Each of a router's three slides is pushed by a ball screw, and this part ties the screw's nut to the moving plate, whose face lies 15 mm from the screw's axis and has four 4.5 mm holes, 27 mm apart across and 16 mm along, for M4 screws that reach up to 6.2 mm beyond it. The nut has a 24 mm body, 22 mm long, and a flange with four 3.4 mm holes on a 32 mm circle, 30° above and below the line parallel to the plate, for M3 screws that reach 5.2 mm beyond the flange; a fixed surface lies 15 mm from the axis on the other side, and 44 mm is free across. A stall pushes with 1,350 N either way, chips are about, and 360 are needed a year.

The part turns a flange joint into a joint at right angles to it, so a solid block of 6061-T6 does the work: 40 mm wide, 29 mm high and 34 mm long, milled and anodised. It stops 14 mm from the axis on the fixed side, which leaves 1 mm of air. The 24 mm bore keeps 2 mm of wall there, 3 mm under the plate and 8 mm at the sides, where the screws go.

The flange face stands 20 mm from the middle of the plate's hole pattern. The M3 holes from that face end 7 mm deep, 3 mm short of the M4 threads that cross their line. When the nut pulls away, four M3 screws share 1,350 N: 338 N each, or 67 MPa on 5.03 mm².

Flange face, bore and the face that meets the plate are cut in one setting, so the nut's axis lies parallel to the plate. Sideways, the play in the plate's 4.5 mm holes lets the nut find its screw before the M4 screws are tightened.

CAD program (build123d, mm):

```python
"""Nut housing: z runs along the screw's axis from the middle of the plate's hole pattern, y points to the plate."""

import math
from functools import cache
from build123d import *

REAR = (0, 1, 0)
UP = (0, 0, 1)
BOTH = (1, -1)
PITCH = {2: 0.4, 2.5: 0.45, 3: 0.5, 4: 0.7, 5: 0.8, 6: 1, 8: 1.25}
CORE = {2: 1.6, 2.5: 2.05, 3: 2.5, 4: 3.3, 5: 4.2, 6: 5, 8: 6.8}
LEAD_IN = 0.5
STACK = 30  # fixed surface to the moving plate's face; the ball screw lies halfway
NUT_D = 24
NUT_PCD = 32
HOUSING_W, HOUSING_ENDS, HOUSING_HOLES = 40, (-14, 20), (27, 16)


def at(origin, z=UP, x=None):
    return Location(Plane(origin, x_dir=x, z_dir=z))


def on(way, level, points):
    """Places on the face that looks along way and lies at level; points give the other two coordinates."""
    k = [abs(w) for w in way].index(1)
    return [at((*p[:k], level, *p[k:]), way) for p in points]


def grid(across, along, centres=((0, 0),)):
    return [(a + i * across / 2, b + j * along / 2) for a, b in centres for i in BOTH for j in BOTH]


@cache
def turned(*outline):
    """A solid of revolution about z from (radius, z) corners."""
    with BuildPart() as part:
        with BuildSketch(Plane.XZ):
            with BuildLine():
                Polyline(*outline, close=True)
            make_face()
        revolve(axis=Axis.Z)
    return part.part


def holes(places, *steps, lead_in=0):
    """Stepped holes, (diameter, depth) from the mouth inward."""
    outline, top = [(0, 0)], lead_in
    if lead_in:
        outline.append((steps[0][0] / 2 + lead_in, 0))
    for d, depth in steps:
        outline += [(d / 2, -top), (d / 2, -depth)]
        top = depth
    with Locations(*places):
        add(turned(*outline, (0, -top)), mode=Mode.SUBTRACT)


def thread_steps(m, grip):
    thread = math.ceil(2 * (grip + 1.5 * PITCH[m])) / 2
    return (m, thread), (CORE[m], thread + 2 * PITCH[m])


def tapped(m, grip, places):
    """Blind threads for screws that go in by grip."""
    holes(places, *thread_steps(m, grip))


def block(x, y, z, mode=Mode.ADD):
    """A box between the given limits."""
    with Locations((sum(x) / 2, sum(y) / 2, sum(z) / 2)):
        Box(*(abs(b - a) for a, b in (x, y, z)), mode=mode)


def pm(size):
    return -size / 2, size / 2


NUT_HOLES = grid(NUT_PCD * math.cos(math.radians(30)), NUT_PCD * math.sin(math.radians(30)))

with BuildPart() as part:
    block(pm(HOUSING_W), (1 - STACK / 2, STACK / 2), HOUSING_ENDS)
    holes(on(UP, HOUSING_ENDS[1], [(0, 0)]), (NUT_D, HOUSING_ENDS[1] - HOUSING_ENDS[0]), lead_in=LEAD_IN)
    tapped(3, 5.2, on(UP, HOUSING_ENDS[1], NUT_HOLES))
    tapped(4, 6.2, on(REAR, STACK / 2, grid(*HOUSING_HOLES)))

result = part.part
```
